Inside a pressure lever with 17 mm between its cheeks, this arm is raised by a cam's follower and compresses a spring. From the pivot's centre, where a 7.9 mm sleeve passes through, the follower's pin lies 48.6 mm along and 9.4 mm down, and the spring, 15 mm in outer and 9.8 mm in inner diameter, stands 68 mm along with its foot 30 mm down. With the spring's adjuster at its tightest, the follower pushes up with 491 N and the spring down with 351 N; a cam hub below the follower reaches out, with the end of its cross pin, to 54.6 mm from the pivot along the arm. At rest the arm slopes down from the pivot by 10°, and a cover's level floor lies 45.5 mm plumb below the pivot's centre. The product has one at each end, 12,000 a year in all.

The arm must reach round the spring's side and hold it from below, so it is a hook. The spring's rim at 60.5 mm and the cam hub's pin at 54.6 mm leave 5.9 mm for the hook's stem. I make the stem 4.4 mm wide and the arm 9 mm thick. Bending is 351 × 10.5 / 29 mm³ = 127 MPa, plus 9 MPa of pull.

A spigot on the toe, 3 mm wide and 2.5 mm high, enters the spring's foot.

The eye stands out on both sides as a hub 16.4 mm long, which leaves 0.3 mm to each cheek and guides the arm over nearly the lever's full inner width. Its wall round the 8 mm bore is 2.1 mm.

This profile with two holes suits powder pressing and needs no machining; the hub's steps, 3.7 mm on each face, take divided punches above and below. It is symmetrical about its middle plane, so one shape serves both ends.

CAD program (CadQuery, mm):

```python
"""Cam arm. It lies flat about z = 0, with the pivot on the z axis; the arm runs along -x, and down is -y. One shape serves both ends."""

import math
import cadquery as cq

PLATE_T = 2
PIVOT_AT = (29, 47)
SHAFT_AT = (-15, 16.5)
CAM_D = 20.4
CAM_THROW = 4.2
PRESSED_EDGE = (0.3, 0.2)  # chamfer of a sintered piece, and the flat in which it ends
LEVER_DROP = 10  # degrees
LEVER_W = 21
SPRING_X = -68
PIVOT_SLEEVE_D = 7.9
ARM_T = 9
ARM_EYE = 6.1  # radius; the whole eye stands out on both sides as a hub
ARM_HUB_PLAY = 0.3  # to each cheek, which keeps it clear of the lever's bends
HOOK_X = (-59.7, -55.3)  # between the spring and the cam's hub
TOE_X = -74.5
TOE_T = 2.3  # at the tip; at rest the sole lies parallel to the cover's floor
TOE_SPIGOT = (3, 2.5)  # width, height
ROLLER_D = 14
FOLLOWER_HOLE = 6
PIN_PLAY = 0.1
SPRING_Z = -30
LEVER_BORE = PIVOT_SLEEVE_D + PIN_PLAY
ARM_HUB_L = LEVER_W - 2 * PLATE_T - 2 * ARM_HUB_PLAY
DROP = math.radians(LEVER_DROP)
SHAFT_DX, SHAFT_DZ = SHAFT_AT[0] - PIVOT_AT[0], SHAFT_AT[1] - PIVOT_AT[1]
SHAFT_IN_LEVER = (
    SHAFT_DX * math.cos(DROP) + SHAFT_DZ * math.sin(DROP),
    SHAFT_DZ * math.cos(DROP) - SHAFT_DX * math.sin(DROP),
)
FOLLOWER_AT = (SHAFT_IN_LEVER[0], SHAFT_IN_LEVER[1] + CAM_D / 2 - CAM_THROW + ROLLER_D / 2)


def contour(corners):
    """A closed wire of a polygon with round corners (u, v, radius)."""
    points, turns = [cq.Vector(u, v) for u, v, _ in corners], []
    for k, (at, (_, _, radius)) in enumerate(zip(points, corners)):
        back, ahead = ((points[i] - at).normalized() for i in (k - 1, k + 1 - len(points)))
        half = back.getAngle(ahead) / 2
        reach, bulge = radius / math.tan(half), radius / math.sin(half) - radius
        turns.append((at + back * reach, at + (back + ahead).normalized() * bulge, at + ahead * reach))
    start = turns[-1][-1]
    outline = cq.Workplane("XY").moveTo(start.x, start.y)
    for first, middle, last in turns:
        outline = outline.lineTo(first.x, first.y).threePointArc((middle.x, middle.y), (last.x, last.y))
    return outline.close()


def cam_arm_outline():
    """From the eye past the follower's boss, down the hook, and along the toe on which the spring stands."""
    (fx, fz), (back, front), (w, h) = FOLLOWER_AT, HOOK_X, TOE_SPIGOT
    heel_x, sole = front + 2.3, SPRING_Z - TOE_T
    spigot = [
        (SPRING_X + w / 2, SPRING_Z, 0.3),
        (SPRING_X + w / 2, SPRING_Z + h, 1),
        (SPRING_X - w / 2, SPRING_Z + h, 1),
        (SPRING_X - w / 2, SPRING_Z, 0.3),
    ]
    return contour([
        (ARM_EYE, -ARM_EYE, 6), (ARM_EYE, ARM_EYE, 6), (-1.5, ARM_EYE, 6), (-11, 2, 10), (back + 1.2, fz + 5.5, 5), (back, SPRING_Z, 0.7),
        *spigot, (TOE_X, SPRING_Z, 0.5), (TOE_X, sole, 0.5), (heel_x, sole - (heel_x - TOE_X) * math.tan(DROP), 3), (heel_x, SPRING_Z + 1, 3),
        (front, SPRING_Z + 5, 6), (front, fz - 6, 6), (fx + 5, fz - 6, 5), (fx + 12, fz, 10), (-9, -4.5, 6), (-1.5, -ARM_EYE, 6),
    ])


def cam_arm_hub():
    """The eye in its full width, up to a straight step across the arm."""
    return (
        cam_arm_outline()
        .extrude(ARM_HUB_L / 2, both=True)
        .intersect(cq.Workplane("XY").box(2 * ARM_EYE, 4 * ARM_EYE, ARM_HUB_L))
    )


def pressed_bore(d, z0, z1):
    """The tool for a sintered piece's bore from z0 to z1, with its broken edges."""
    c, land = PRESSED_EDGE
    edge = [(d / 2 + land + c, 0), (d / 2 + land, c), (d / 2, c)]
    wall = [*[(r, z0 + dz) for r, dz in edge], *[(r, z1 - dz) for r, dz in edge[::-1]]]
    return cq.Workplane("XZ").polyline([(0, z0), *wall, (0, z1)]).close().revolve(360, (0, 0), (0, 1))


follower_hole = cq.Workplane("XY").pushPoints([FOLLOWER_AT]).circle(FOLLOWER_HOLE / 2).extrude(ARM_T / 2, both=True)

result = (
    cam_arm_outline()
    .extrude(ARM_T / 2, both=True)
    .union(cam_arm_hub())
    .cut(pressed_bore(LEVER_BORE, -ARM_HUB_L / 2, ARM_HUB_L / 2))
    .cut(follower_hole)
)
```
